- Seals the removable top cover of an outdoor drone against rain, and is reused each time the cover comes off.
- Datum: on the cover seam's centreline, 142 behind its front edge, x across, y lengthwise toward the tail; mm.
- Body outline at the seam: corners (±38, −142), (±75, −92), (±75, 92), (±26, 176).
- The seat is a ledge from 2 to 9 inside that outline, widened inward to at least 6.25 from each screw's centre. The closed gap between ledge and cover is 1.
- Round spigots, 6 across, stand on the ledge at (±44, −123), (±70, −5), (±19, 169), each round a small cover screw.
- Closing force comes from those six screws alone, on plastic, so it must stay low.
- 60 a year.

Six small screws in plastic can't press a hard seal flat over a long, uneven print. Soft closed-cell foam can follow it and takes up no water. A sheet 1.5 mm thick closes to 1 mm, a squeeze of one third.

The band is 6 mm wide, from 2.5 to 8.5 mm inside the outline, which leaves 0.5 mm to the wall and to the ledge's edge. Holes of 7.2 mm pass over the spigots with room to spare.

At the two flank screws such a hole is wider than the band and would cut it through. Lobes 12 mm across carry the foam round the inner side of each screw, 2.4 mm wide there, so the seal stays unbroken inside the screws. A laser cuts the whole ring in one piece without a die.

The model, in build123d:

```python
"""Gasket. Its underside, z = 0, lies on the ledge, 1 below the cover seam."""

from build123d import *

PILOT_D = 6
NOSE_Y, TAIL_Y, SIDE_X = -142, 176, 75
PLAN = [(38, NOSE_Y), (SIDE_X, -92), (SIDE_X, 92), (26, TAIL_Y)]  # left half
PLAN_R = 4
COVER_SCREWS = [(s * x, y) for x, y in ((44, -123), (70, -5), (19, 169)) for s in (-1, 1)]
GASKET_IN = 8.5
GASKET_OUT = 2.5
GASKET_T = 1.5
UP = (Align.CENTER, Align.CENTER, Align.MIN)
CUT = Mode.SUBTRACT


def post(d, z0, z1, spots=((0, 0),), mode=Mode.ADD):
    with Locations(*[(x, y, min(z0, z1)) for x, y in spots]):
        Cylinder(d / 2, abs(z1 - z0), align=UP, mode=mode)


def bore(d, z0, z1, spots=((0, 0),)):
    post(d, z0, z1, spots, CUT)


def outline(points, plane=Plane.XY):
    """A face through points (x, y), or (x, y, radius) where the corner is rounded."""
    with BuildSketch(plane) as sketch:
        corners = [p[:2] for p in points]
        turn = sum(a[0] * b[1] - a[1] * b[0] for a, b in zip(corners, corners[1:] + corners[:1]))
        Polygon(*(corners if turn > 0 else corners[::-1]), align=None)
        for x, y, *r in points:
            if r and r[0]:
                fillet(sketch.vertices().sort_by_distance((x, y, 0))[0], r[0])
    return sketch.sketch


def both_sides(half):
    return [*half, *[(-p[0], *p[1:]) for p in reversed(half)]]


def level(z):
    return Plane.XY.offset(z)


def inset_by(points, by):
    """The corners of an anticlockwise polygon whose sides have moved inward."""
    out = []
    for a, b, c in zip(points[-1:] + points[:-1], points, points[1:] + points[:1]):
        m, n = (Vector(p[1] - q[1], q[0] - p[0]).normalized() for p, q in ((a, b), (b, c)))
        shift = (m + n) * (by / (1 + m.dot(n)))
        out.append((b[0] + shift.X, b[1] + shift.Y))
    return out


def plan(z, inset=0):
    return outline([(*p, PLAN_R) for p in inset_by(both_sides(PLAN), inset)], level(z))


def gasket_land(z, inner, lobe):
    """The opening inside the cover's seat, less a lobe at each screw."""
    with BuildSketch(level(z)) as land:
        add(plan(0, inner))
        with Locations(*COVER_SCREWS):
            Circle(lobe / 2, mode=CUT)
    return land.sketch


# Foam strip under the cover
with BuildPart() as gasket:
    extrude(plan(0, GASKET_OUT), GASKET_T)
    extrude(gasket_land(0, GASKET_IN, 12), GASKET_T, mode=CUT)
    bore(PILOT_D + 1.2, 0, GASKET_T, COVER_SCREWS)

result = gasket.part
```
